- Shades and guards the lens of a forward-looking camera on a small indoor robot.
- Datum: centre line of the robot's flat front wall, heights from the wall's foot.
- The wall has a window 12 mm wide and 22 mm high, centred at height 34.
- Four M2 screws come through from the camera behind, at 10.5 mm either side and heights 30 and 42.5. They stand out 3 mm and need nuts that can't turn.
- The lens front is 3 mm behind the wall's outer face, at height 30. It sees 54° across and 41° in height, and nothing may cut into that.
- Free space on the wall: 19 mm either side, heights 16 to 58.
- Load: light knocks. Five a year.

The view decides how far a hood can stick out. Its bore continues the 12 mm window, so there is 6 mm either side of the lens. At 8 mm long the hood ends 11 mm ahead of the lens, where the view is 11 × tan 27° = 5.6 mm to each side. At 9 mm it would need 6.1 mm and the picture would lose its edges.

The tube has 2 mm walls. Four ears, 8 mm wide and 3 mm thick, reach out to the camera's own screws, so hood and camera share one set. Pockets in the ears hold the M2 nuts, and the screws end flush with the ears.

It is printed in PETG, standing on its ears, with the tube upright and no supports.

The part in CadQuery (millimetres):

```python
"""Camera hood. z points out from the front wall; x is across from its centre line, y is up from its foot."""

import math

import cadquery as cq

NUTS = {2: (4, 1.6), 3: (5.5, 2.4), 4: (7, 3.2), 5: (8, 4), 8: (13, 4), 16: (19, 3)}  # thread: across flats, height
NUT_PLAY = 0.05
HOOD_BORE, HOOD_WALL, HOOD_L, HOOD_Z = (12, 22), 2, 8, 34
EAR_D, EAR_T, M2_HOLE = 8, 3, 2.4
CAMERA_PITCH, CAMERA_Z = (21, 12.5), 30


def grid(pitch, centre=(0, 0)):
    """The four corners of a hole pattern."""
    return [(centre[0] + i * pitch[0] / 2, centre[1] + j * pitch[1] / 2) for i in (-1, 1) for j in (-1, 1)]


def rounded_block(width, height, radius):
    return (
        cq.Workplane("XY", origin=(0, HOOD_Z, 0))
        .box(width, height, HOOD_L, centered=(True, True, False))
        .edges("|Z")
        .fillet(radius)
    )


def nut_pocket(thread, depth, turn=0):
    across_corners = (NUTS[thread][0] + 2 * NUT_PLAY) / math.cos(math.pi / 6)  # play for the nut
    return (
        cq.Workplane("XY", origin=(0, 0, EAR_T))
        .polygon(6, across_corners)
        .extrude(-depth)
        .rotate((0, 0, 0), (0, 0, 1), turn)
    )


CAMERA_SCREWS = grid(CAMERA_PITCH, (0, CAMERA_Z + CAMERA_PITCH[1] / 2))

ears = (
    cq.Workplane("XY")
    .pushPoints([(0, CAMERA_Z), (0, CAMERA_Z + CAMERA_PITCH[1])])
    .slot2D(CAMERA_PITCH[0] + EAR_D, EAR_D)
    .extrude(EAR_T)
)
screw_holes = cq.Workplane("XY").pushPoints(CAMERA_SCREWS).circle(M2_HOLE / 2).extrude(EAR_T)

hood = (
    rounded_block(HOOD_BORE[0] + 2 * HOOD_WALL, HOOD_BORE[1] + 2 * HOOD_WALL, 1 + HOOD_WALL)
    .union(ears)
    .cut(rounded_block(*HOOD_BORE, 1))
    .cut(screw_holes)
)
pocket = nut_pocket(2, NUTS[2][1], 30)
for x, y in CAMERA_SCREWS:
    hood = hood.cut(pocket.translate((x, y, 0)))

result = hood
```
